Base plate of a vacuum wafer lift, 100 a year. Datum: lift axis, x right, y forward.

- Two blocks below at x ±67.5: M5 screws from below at y −45 and 53.5; M6 chamber studs at y −33.85 and 42.35, nuts on top.
- Back wall above at y −47.25: M4 at x ±46, 4 mm dowels at x ±30.
- Side wall above at x 46, also screwed to the back wall: M4 at y −22 and 46, dowel at y 34.
- Floating ring below: 72 mm hub, R6 ears at radius 38.5, at 48° and 228°. It rises 3.7 mm past the plate's underside and strays 0.75 mm.
- An M8 screw above each ear presses it with 1.1 kN.
- Three 6 mm shoulder screws carry the ring, on a 63 mm circle at −42°, 78° and 198°.
- A 48.56 mm tube is pressed in on the axis, 7 mm deep.
- Cover: inside x −75.1 to 78.1, front at y 60.5, one M4 at x 1.5.

The plate carries 2.2 kN from the two M8 screws to the four studs and locates both walls. It is milled from 12.7 mm 6061-T6 and anodised.

The ring's pocket is 3.7 mm deep. That leaves 9.0 mm for the M8 threads, more than one diameter. The pocket is 1.5 mm larger than the ring all round, twice its sideways float. The shoulder screws pass 7.5 mm holes, so they can stray 0.75 mm with the ring.

Three dowels in three round holes would fight each other. Only the first gets a hole, 4.02 mm. The second gets a slot along x, so it stops the back wall turning and nothing more. The side wall's dowel gets a slot along y, because its screws to the back wall already fix that direction.

The tube's bore is 48.5 mm, for a 0.06 mm press. The side wall's screw heads are sunk 4.5 mm into the underside. The cover's M4 is tapped into the front edge, 8 mm deep.

The part in OpenSCAD (millimetres):

```openscad
// End plate. The origin lies on its underside at the back edge, 1.5 right of the lift axis and 52 behind it.
// FOOT_H, DECK and KF_Z are heights above the feet of the blocks.

$fn = 192;
EPS = 0.01;

// Directions that a face looks along, as turns of +z
UP = [0, 0, 0];
DOWN = [180, 0, 0];
FRONT = [-90, 0, 0];

PITCH_M4 = 0.7;
CLEAR_M4 = 4.5;
CLEAR_M6 = 6.6;
LEAD_IN = 0.5;
DEPTH = 112.5;
STOCK = 12.7;
BACK_T = 9.5;
FOOT_H = 30;
FOOT_PITCH = 135;
DECK = FOOT_H + STOCK;  // top of the end plate
AXIS_X = -1.5;  // middle of the blocks, and of the lift
AXIS_Y = 52;
FOOT_X = [AXIS_X - FOOT_PITCH / 2, AXIS_X + FOOT_PITCH / 2];
END_LEFT = FOOT_X[0] - STOCK / 2;
FOOT_SCREW_PITCH = 98.5;
FOOT_SCREW_Y = [for (s = [-1, 1]) (DEPTH + s * FOOT_SCREW_PITCH) / 2];
MOUNT_PITCH = 76.2;  // the chamber's four M6 studs
MOUNT_Y = [for (s = [-1, 1]) (DEPTH + s * MOUNT_PITCH) / 2];
END_RIGHT = 75.5;
END_CORNER = 3.2;
SINK_D = 8.5;
SINK_DEPTH = 4.5;
BACK_SCREW_PITCH = 92;
BACK_SCREWS = [for (s = [-1, 1]) [AXIS_X + s * BACK_SCREW_PITCH / 2, BACK_T / 2]];
WALL_X = 44.5;
WALL_FOOT_Y = [30, 98];
DOWEL_PITCH = 60;
WALL_DOWEL_Y = 86;
BACK_DOWELS = [for (s = [-1, 1]) [AXIS_X + s * DOWEL_PITCH / 2, BACK_T / 2]];
DOWEL_SLOTS = [[BACK_DOWELS[1], 0], [[WALL_X, WALL_DOWEL_Y], 90]];  // place and angle
DOWEL_SLOT_L = 1.5;
DOWEL_SLOT_W = 4.05;
DOWEL_SLOT_DEPTH = 7;
DOWEL_D = 4;
DOWEL_FIT = 0.02;
DOWEL_FREE = DOWEL_D + DOWEL_FIT;
COVER_THREAD = 8;
CHAMBER_PAD = 15;
RING_WEB = 3.9;
PORT_FLOAT = 1.5;  // the port follows the pad so far up or down,
PORT_SHIFT = 0.75;  // and to any side
KF_Z = CHAMBER_PAD + RING_WEB - PORT_FLOAT;  // sealing face of the KF40 flange (ISO 2861), as it hangs off the chamber
HANGERS = 3;
HANGER_PCD = 63;
HANGER_D = 6;
HANGER_L = 12;
RING_D = 72;
RING_TOP = DECK - HANGER_L - KF_Z;
SEAL_SCREW_D = 8;
EAR_PITCH = 77;
EAR_ANGLE = 48;
EAR_R = 6;
RING_GAP = 1.5;
RING_ROOM = KF_Z + RING_TOP + 2 * PORT_FLOAT - FOOT_H;
BELLOWS_WAY = 48.5;  // holes in the end plate
HANGER_WAY = HANGER_D + 2 * PORT_SHIFT;
THROUGH = STOCK + EPS;

function circle_of(pcd, count, start = 0, centre = [0, 0]) =
    [for (k = [0 : count - 1])
        let (t = start + k * 360 / count)
        centre + pcd / 2 * [cos(t), sin(t)]];

SEAL_SCREWS = circle_of(EAR_PITCH, 2, EAR_ANGLE, [AXIS_X, AXIS_Y]);
HANGER_HOLES = circle_of(HANGER_PCD, HANGERS, EAR_ANGLE - 90, [AXIS_X, AXIS_Y]);

// Holes into the face that looks along out; pointed ones end in the drill's cone.
module holes(points, out, d, depth, pointed = false) {
    for (p = points)
        translate(p) rotate(out) {
            translate([0, 0, -depth])
                cylinder(d = d, h = depth + EPS);
            if (pointed)
                translate([0, 0, -depth - 0.3 * d])
                    cylinder(r1 = 0, r2 = d / 2, h = 0.3 * d);
        }
}

// Blind threads, drilled three pitches deeper.
module tapped(points, out, d, pitch, depth) {
    holes(points, out, d, depth);
    holes(points, out, d - pitch, depth + 3 * pitch, pointed = true);
}

module counterbored(points, out, d, through, sink_d = SINK_D, sink_depth = SINK_DEPTH) {
    holes(points, out, d, through);
    holes(points, out, sink_d, sink_depth);
}

// Bores with a lead-in at the mouth.
module seats(points, out, d, depth) {
    holes(points, out, d, depth);
    for (p = points)
        translate(p) rotate(out) translate([0, 0, -LEAD_IN])
            cylinder(r1 = d / 2, r2 = d / 2 + LEAD_IN + EPS, h = LEAD_IN + EPS);
}

// Outline of the clamp ring with its two ears, or of the room round it.
module lozenge(gap = 0) {
    hull() {
        circle(r = RING_D / 2 + gap);
        for (p = circle_of(EAR_PITCH, 2, EAR_ANGLE))
            translate(p) circle(r = EAR_R + gap);
    }
}

module slot(length, width) {
    hull()
        for (s = [-1, 1])
            translate([s * length / 2, 0]) circle(d = width);
}

module plate() {
    difference() {
        linear_extrude(STOCK)
            polygon([
                [END_LEFT, 0],
                [END_RIGHT - END_CORNER, 0],
                [END_RIGHT, END_CORNER],
                [END_RIGHT, DEPTH - END_CORNER],
                [END_RIGHT - END_CORNER, DEPTH],
                [END_LEFT, DEPTH]
            ]);
        holes([for (p = BACK_SCREWS) [p.x, p.y, STOCK]], UP, CLEAR_M4, THROUGH);

        // The floating port: room for its clamp ring, the seat of the bellows' guard, the hangers' holes and the seal screws' threads
        translate([AXIS_X, AXIS_Y, -EPS])
            linear_extrude(RING_ROOM + EPS) lozenge(RING_GAP);
        seats([[AXIS_X, AXIS_Y, STOCK]], UP, BELLOWS_WAY, THROUGH);
        holes([for (p = HANGER_HOLES) [p.x, p.y, STOCK]], UP, HANGER_WAY, THROUGH);
        holes([for (p = SEAL_SCREWS) [p.x, p.y, STOCK]], UP, SEAL_SCREW_D, THROUGH);

        // One dowel has a hole; the others have slots, each along the way that is fixed already
        seats([[BACK_DOWELS[0].x, BACK_DOWELS[0].y, STOCK]], UP, DOWEL_FREE, THROUGH);
        for (s = DOWEL_SLOTS)
            translate([s[0].x, s[0].y, STOCK - DOWEL_SLOT_DEPTH]) rotate(s[1])
                linear_extrude(DOWEL_SLOT_DEPTH + EPS) slot(DOWEL_SLOT_L, DOWEL_SLOT_W);

        // The chamber's studs, whose nuts go on under the cover, and the fixings of blocks, guide wall and cover
        holes([for (x = FOOT_X, y = MOUNT_Y) [x, y, STOCK]], UP, CLEAR_M6, THROUGH);
        holes([for (x = FOOT_X, y = FOOT_SCREW_Y) [x, y, STOCK]], UP, 5, THROUGH);
        counterbored([for (y = WALL_FOOT_Y) [WALL_X, y, 0]], DOWN, CLEAR_M4, THROUGH);
        tapped([[0, DEPTH, STOCK / 2]], FRONT, 4, PITCH_M4, COVER_THREAD);
    }
}

plate();
```
